Inside the limbs of a posable wooden figure, springs pull on pins in the joints. This part connects a spring to a pin. Take the pin's centre as datum.

- Pin: 1.7 mm across, in a slot 0.9 mm wide, or 1.5 mm where two of these parts share a pin. The part swings round it, and must also go onto a pin that is already fitted.
- Spring: its end narrows to a cone with a 0.8 mm hole, whose tip is 7.8 mm from the pin's centre. The spring must be free to turn on this part, so that twisting a limb does not wind it up. The cone is formed after this part is in place.
- It must pass through bores of 3.4 mm.
- Steady pull up to 7.3 N, and 12 N during assembly.
- 18 in each figure, 1.8 million a year.

A hook at one end and a head at the other do both jobs with one piece of wire. The slot allows 0.6 mm wire with 0.3 mm of play. The head is 1.5 mm across, so it cannot pass the cone's 0.8 mm hole, while the shank turns freely in it. It bears 0.35 mm inside the cone's tip.

The head needs 2.5 times the wire's width, which hard spring wire would not bear. I use 23MnB4 heading steel, bent and headed soft on a wire former, then hardened and zinc plated.

The hook is 2 mm inside, for the 1.7 mm pin, and 3.2 mm outside, for the 3.4 mm bores. Its mouth just passes the pin. The back slants 20 degrees to bring the shank in line with the pin's centre, so the pull does not cock the link.

At 12 N the hook bends with 12 × 1.3 = 15.6 N mm. Over a section modulus of 0.0212 mm³ that is about 740 MPa. The tight curve raises it by a fifth on the inside, to about 890 MPa, and the pull itself adds 12 / 0.283 = 42 MPa: about 930 MPa in all. That is why it is hardened, and tempered to the strength of a class 10.9 bolt, which yields at 940 MPa.

The part in FreeCAD (millimetres):

```python
"""Link."""

from math import cos, radians, sin, tan
import FreeCAD as App
import Part
from FreeCAD import Vector

screw_d = 1.7
hook = 7.8
head_seat, link_head_h = 0.35, 0.35  # the head bears so far inside the cone's tip, and is so high
wire, r, slant, head_d = 0.6, 1.3, 20, 1.5
length = screw_d / 2 + hook + head_seat
centre = r - wire / 2


def link_path():
    """From the tip, round the hook, which bears at the origin, up its slanted back onto the axis, and along the shank."""
    angle = radians(slant)
    crook = centre + r / sin(angle)
    setback = r * tan(angle / 2)  # from the crook's corner to the ends of its arc
    tip = Vector(0, -r, centre + wire)
    hook_start = Vector(0, -r, centre)
    hook_mid = Vector(0, 0, centre - r)
    hook_end = Vector(0, r * cos(angle), centre + r * sin(angle))
    bend_start = Vector(0, setback * sin(angle), crook - setback * cos(angle))
    bend_mid = Vector(0, r - r * cos(angle / 2), crook + setback - r * sin(angle / 2))
    bend_end = Vector(0, 0, crook + setback)
    top = Vector(0, 0, length + link_head_h)
    curves = [
        Part.LineSegment(tip, hook_start),
        Part.Arc(hook_start, hook_mid, hook_end),
        Part.LineSegment(hook_end, bend_start),
        Part.Arc(bend_start, bend_mid, bend_end),
        Part.LineSegment(bend_end, top),
    ]
    return Part.Wire([curve.toShape() for curve in curves])


profile = Part.Wire(
    Part.Circle(Vector(0, -r, centre + wire), Vector(0, 0, -1), wire / 2).toShape()
)
link = link_path().makePipeShell([profile], True, False)
head = Part.makeCylinder(head_d / 2, link_head_h, Vector(0, 0, length))

result = link.fuse(head).removeSplitter()
Part.show(result)
```
